- Insulates a live welding-wire coupling from the bracket that carries it on a robot.
- The bracket is 4 mm steel with a 16.5 mm hole. Its flat runs at least 18 mm from the hole's centre in every direction.
- The coupling has an M12 thread, 19 mm long, behind a hexagon 22 mm across flats. The hexagon sits on the front.
- Behind the bracket, a separate 3 mm insulating washer with a 16.2 mm bore lies under a thin M12 nut, 6 mm high and 18 mm across flats. The nut must clamp that washer.
- Welding voltage, about 30 V when the arc burns; metallic dust settles here.
- 800 needed a year.

The thread has to be kept off the hole's edge and the hexagon off the bracket's face, so the bush is a spigot with a flange. It is turned from phenolic laminate rod, which insulates and stands the nut's pressure.

The spigot is 16 mm outside, with a 12.2 mm bore for the M12 thread. It is 6.5 mm long: through the 4 mm bracket and 2.5 mm into the 3 mm washer. That covers the joint between the two, yet stays 0.5 mm short of that washer's back, so that the nut can clamp the washer and not the spigot.

By itself the nut would hardly grip the washer. Its chamfered face may be only 16.6 mm across, which leaves a rim 0.2 mm wide round the 16.2 mm bore, and the laminate would crush there. So a steel M12 plain washer, 24 mm across and 2.5 mm thick, is asked of the coupling's designer, to go under the nut. It covers a rim 3.9 mm wide. The stack is then 3 + 4 + 3 + 2.5 + 6 = 18.5 mm, which the 19 mm thread still spans.

The flange is 3 mm thick and 34 mm across, just inside the bracket's flat. It stands about 4 mm beyond the hexagon's corners. Dust must bridge that and the flange's edge, about 7 mm in all, before current can leak.

CAD program (build123d, mm):

```python
"""Coupling bush."""

import functools
import math
from collections import namedtuple
from build123d import *

LEAD_IN = 0.5
DOWEL_SLACK = 1  # each way, along a dowel's slot
PITCH = {3: 0.5, 4: 0.7, 5: 0.8, 6: 1, 8: 1.25, 10: 1.5, 12: 1.75}
WAYS = {"+X": ((1, 0, 0), (0, 1, 0)), "-X": ((-1, 0, 0), (0, 1, 0)), "+Y": ((0, 1, 0), (1, 0, 0)),
        "-Y": ((0, -1, 0), (1, 0, 0)), "+Z": ((0, 0, 1), (1, 0, 0)), "-Z": ((0, 0, -1), (1, 0, 0))}
Cut = namedtuple("Cut", "kind at d depth")  # drill, tap, ream, slot, recess or seat; at: the mouth, with Z out of the hole


def at(way, x=0, y=0, z=0):
    """A place whose Z points that way."""
    return Location(Plane((x, y, z), x_dir=WAYS[way][1], z_dir=WAYS[way][0]))


def polar(radius, angle, centre=(0, 0)):
    return centre[0] + radius * math.cos(math.radians(angle)), centre[1] + radius * math.sin(math.radians(angle))


def rounded(corners, radius=0):
    """An anticlockwise polygon (x, y[, radius]) as the circles that its outline runs round; hollow corners count negative."""
    circles = []
    for before, corner, after in zip(corners[-1:] + corners[:-1], corners, corners[1:] + corners[:1]):
        r, here = corner[2] if len(corner) > 2 else radius, Vector(corner[:2])
        a, b = (Vector(before[:2]) - here).normalized(), (Vector(after[:2]) - here).normalized()
        centre = here + (a + b) * (r / abs(b.cross(a).Z)) if r else here
        circles.append((centre.X, centre.Y, math.copysign(r, b.cross(a).Z)))
    return circles


def oblong(x0, x1, y0, y1, radius=0):
    return rounded([(x0, y0), (x1, y0), (x1, y1), (x0, y1)], radius)


def sketch(circles, axis="Z", level=0, inset=0):
    """The face inside a belt laid anticlockwise round circles (u, v, radius), square to an axis."""
    def spot(u, v):
        return {"X": (level, u, v), "Y": (u, level, v), "Z": (u, v, level)}[axis]

    circles = [(u, v, r - inset) for u, v, r in circles]
    if len(circles) == 1:
        return Face(Wire.make_circle(circles[0][2], Plane(at("+" + axis, *spot(*circles[0][:2])) * Rot(0, 0, 200))))
    pairs = list(zip(circles, circles[1:] + circles[:1]))
    out = [math.degrees(math.atan2(b[1] - a[1], b[0] - a[0]) - math.acos((a[2] - b[2]) / math.dist(a[:2], b[:2]))) for a, b in pairs]
    edges = []
    for k, (a, b) in enumerate(pairs):
        if abs(a[2]) > 1e-6:
            turn = (out[k] - out[k - 1]) % 360 - 360 * (a[2] < 0)
            edges.append(Edge.make_three_point_arc(*(spot(*polar(a[2], out[k - 1] + turn * t, a)) for t in (0, 0.5, 1))))
        ends = polar(a[2], out[k], a), polar(b[2], out[k], b)
        if math.dist(*ends) > 1e-5:
            edges.append(Edge.make_line(*(spot(*end) for end in ends)))
    return Face(Wire(edges))


def prism(circles, axis, start, end, mode=Mode.ADD):
    return extrude(sketch(circles, axis, start), end - start, dir=WAYS["+" + axis][0], mode=mode)


def chamfered(profile):
    """The corners (r, z) of a profile whose points may name a chamfer: (r, z, chamfer)."""
    corners = []
    for before, corner, after in zip(profile[-1:] + profile[:-1], profile, profile[1:] + profile[:1]):
        here = Vector(corner[:2])
        ends = [here + (Vector(p[:2]) - here).normalized() * corner[2] for p in (before, after)] if len(corner) > 2 else [here]
        corners += [(round(p.X, 4), round(p.Y, 4)) for p in ends]
    return corners


def turned(profile, place=Location(), mode=Mode.ADD):
    section = Face(Wire.make_polygon([(r, 0, z) for r, z in chamfered(profile)]))
    return revolve(place * section, Axis(place.position, Plane(place).z_dir), mode=mode)


def tap_drill(cut):
    """Diameter and full depth of the hole under a thread."""
    return round(cut.d - PITCH[cut.d] + 0.01, 1), cut.depth + 3 * PITCH[cut.d]


def slot_outline(d):
    return [(-DOWEL_SLACK, 0, d / 2), (DOWEL_SLACK, 0, d / 2)]


@functools.cache
def cutter(kind, d, depth):
    r = d / 2
    if kind == "slot":
        return Solid.extrude(sketch(slot_outline(d)), (0, 0, -depth))
    if kind == "tap":
        core, deep = tap_drill(Cut(kind, None, d, depth))
        side = [(r, 0), (r, -depth), (core / 2, -depth), (core / 2, -deep), (0, -deep - 0.18 * core)]
    elif kind == "seat":
        side = [(r + LEAD_IN, 0), (r, -LEAD_IN), (r, -depth), (0, -depth)]
    else:
        side = [(r, 0), (r, -depth), (0, -depth)]
    return Solid.revolve(Face(Wire.make_polygon([(x, 0, z) for x, z in [(0, 0), *side]])), 360, Axis.Z)


def machined(cuts):
    """Holes, slots, seats and recesses."""
    add([cut.at * cutter(cut.kind, cut.d, cut.depth) for cut in cuts], mode=Mode.SUBTRACT)


def tip(gear):
    return gear.module * (gear.teeth / 2 + 1)


def backlash(gear):
    return round(0.06 * gear.module, 2)


def hobbed(gear):
    """Involute tooth gaps, 20 degrees, with a tooth on +X."""
    pitch, angle = gear.module * gear.teeth / 2, math.radians(20)
    base, root, top = pitch * math.cos(angle), pitch - 1.25 * gear.module, tip(gear) + 0.1 * gear.module

    def flank(r, side, k):
        roll = math.acos(min(base / r, 1))
        half = (math.pi * gear.module / 2 - backlash(gear)) / 2 / pitch + math.tan(angle) - angle - math.tan(roll) + roll
        return (*polar(r, 360 * k / gear.teeth + side * math.degrees(half)), gear.z0)

    edges, foot = [], max(base, root)
    for k in range(gear.teeth):
        for side in (-1, 1):
            edges.append(Edge.make_three_point_arc(*(flank(r, side, k) for r in (foot, pitch, top))))
            if foot > root:
                edges.append(Edge.make_line(flank(root, side, k), flank(foot, side, k)))
        edges += [Edge.make_line(flank(top, -1, k), flank(top, 1, k)), Edge.make_line(flank(root, 1, k), flank(root, -1, k + 1))]
    gaps = Face(Wire.make_circle(top + 1, Plane.XY.offset(gear.z0)), [Wire(edges)])
    extrude(gaps, gear.z1 - gear.z0, dir=(0, 0, 1), mode=Mode.SUBTRACT)


BELT_PITCH = 3
BELT_CORD = 0.2
GROOVE_DEEP, GROOVE_FLOOR, GROOVE_FLANK = 1, 1.5, 25


def pulley_radius(pulley):
    return round(pulley.teeth * BELT_PITCH / math.tau - BELT_CORD, 2)


def groove(pulley, deep):
    """The corners of the groove on +X, from its floor outward."""
    floor, half = pulley_radius(pulley) - GROOVE_DEEP, GROOVE_FLOOR / 2 + deep * math.tan(math.radians(GROOVE_FLANK))
    return [(floor + deep, -half), (floor, -GROOVE_FLOOR / 2), (floor, GROOVE_FLOOR / 2), (floor + deep, half)]


def grooved(pulley):
    one = Solid.extrude(sketch(rounded(groove(pulley, GROOVE_DEEP + BELT_CORD)[::-1]), "Z", pulley.z0), (0, 0, pulley.z1 - pulley.z0))
    add([Rot(0, 0, 360 * k / pulley.teeth) * one for k in range(pulley.teeth)], mode=Mode.SUBTRACT)


KEYS = {8: (2, 2, 1.2, 1), 10: (3, 3, 1.8, 1.4), 14: (5, 5, 3, 2.3), 19: (6, 6, 3.5, 2.8)}


def key_outline(shaft, z0, z1):
    r = KEYS[shaft][0] / 2
    return [(0, z0 + r, r), (0, z1 - r, r)]


def keyseat(shaft, z0, z1):
    prism(key_outline(shaft, z0, z1), "X", shaft / 2 - KEYS[shaft][2], shaft / 2 + 0.2, Mode.SUBTRACT)


def keyway(shaft, z0, z1):
    prism(oblong(0, shaft / 2 + KEYS[shaft][3], -KEYS[shaft][0] / 2, KEYS[shaft][0] / 2), "Z", z0, z1, Mode.SUBTRACT)


COUPLING_BUSH_D, COUPLING_SPIGOT, COUPLING_BUSH_T = 34, 16, 3


def turned_part(profile, gear=None, cuts=(), seats=(), way=None, pulley=None):
    """seats: key seats (shaft diameter, z0, z1); way: the same for a keyway in the bore."""
    with BuildPart() as part:
        turned(profile)
        for seat in seats:
            keyseat(*seat)
        if way:
            keyway(*way)
        if cuts:
            machined(cuts)
        if gear:
            hobbed(gear)
        if pulley:
            grooved(pulley)
    return part.part


COUPLING_BUSH_PART = dict(profile=[(6.1, -6.5), (COUPLING_SPIGOT / 2, -6.5, 0.5), (COUPLING_SPIGOT / 2, 0), (COUPLING_BUSH_D / 2, 0),
                                   (COUPLING_BUSH_D / 2, COUPLING_BUSH_T, 0.5), (6.1, COUPLING_BUSH_T)])

result = turned_part(**COUPLING_BUSH_PART)
```
